Warning lamps on both flanks of an outdoor robot each need a body that holds an LED board dry against a 2 mm sheet wall, under a cover lens of 86 x 192 with 14 mm corners, which is glued to the body's rim all round. Taking the lamp's centre on the wall as zero, in mm, M3 screws pass through lens and body into threads in the wall at (±36, ±89), and the lead leaves through a 10 mm hole at (0, -63), sealed by an O-ring of 14 x 3 against the wall. The board is 66 x 170 x 1.6, has its lead soldered on the back, and is held by 2.9 mm tapping screws at (±12, ±79); 200 lamps a year.

At 200 a year a mould is hard to pay back, and the body has posts, a spout and a groove on its two faces. Sintered PA12 gives all of them in one piece, and it is then smoothed and painted.

The body follows the lens's outline and is 18 mm deep. Its walls are 8 mm thick, so the M3 screws pass through solid material outside the sealed pocket of 70 x 176.

Four posts hold the board 10.5 mm above the wall, which leaves room for the lead's joints behind it and about 6 mm for the LEDs in front. Their 2.3 mm holes suit the tapping screws.

The floor is 2.5 mm. The O-ring's groove is 2.35 mm deep and would nearly cut through it, so a pad 25 mm across thickens the floor to 4.5 mm there. A spout of 9.4 mm centres the lead in the wall's hole.

The model, in CadQuery:

```python
"""Lamp housing."""

import cadquery as cq

SIDES = (-1, 1)
CLEAR = {3: 3.4, 4: 4.5, 5: 5.5, 8: 9}  # clearance holes, ISO 273 medium
CORD, CORD_GROOVE = 3, (4, 2.35)  # soft O-rings in face grooves, squeezed 22%
SEALS = {"front pod": 118, "foot": 105, "collar": 90, "detector": 84, "seat": 74, "camera": 48, "lamp": 14, "contact": 14}  # their bores


def grid(dx, dy):
    """The corners of a rectangle about the origin."""
    return [(i * dx / 2, j * dy / 2) for i in SIDES for j in SIDES]


SKIN = 2
LAMP = (86, 192, 18)
LAMP_R = 14
LAMP_WALL = 8
LAMP_SCREWS = grid(72, 178)
LED_BOARD = (66, 170)
LED_BOARD_SCREWS = grid(24, 158)
LED_BOARD_Z = 10.5

LAMP_LEAD = (0, -LED_BOARD[1] / 2 + 22)


def rounded(size, radius, height, z=0):
    return (
        cq.Workplane("XY", origin=(0, 0, z))
        .box(size[0], size[1], height, centered=(True, True, False))
        .edges("|Z")
        .fillet(radius)
    )


def seal_radii(seal):
    return [(SEALS[seal] + CORD + side * CORD_GROOVE[0]) / 2 for side in SIDES]


def seal_groove(seal, plane):
    (inner, outer), depth = seal_radii(seal), CORD_GROOVE[1]
    return plane.circle(outer).circle(inner).extrude(depth)


LAMP_POCKET = (LAMP[0] - 2 * LAMP_WALL, LAMP[1] - 2 * LAMP_WALL)

floor = cq.Workplane("XY")
board = cq.Workplane("XY", origin=(0, 0, LED_BOARD_Z))
lead = cq.Workplane("XY", origin=(*LAMP_LEAD, 0))

housing = (
    rounded(LAMP, LAMP_R, LAMP[2])
    .cut(rounded(LAMP_POCKET, LAMP_R - LAMP_WALL, LAMP[2], 2.5))
    .union(floor.pushPoints(LED_BOARD_SCREWS).circle(3.5).extrude(LED_BOARD_Z))
    .cut(board.pushPoints(LED_BOARD_SCREWS).circle(2.3 / 2).extrude(-8.5))
    .cut(floor.pushPoints(LAMP_SCREWS).circle(CLEAR[3] / 2).extrude(LAMP[2]))
    .union(lead.circle(4.7).extrude(-(SKIN + 2)))  # a spout for the lead, through the sheet wall
    .union(lead.circle(SEALS["lamp"] / 2 + 5.5).extrude(4.5))
    .cut(lead.circle(5.5 / 2).extrude(5, both=True))
    .cut(seal_groove("lamp", lead))
)

result = housing
```
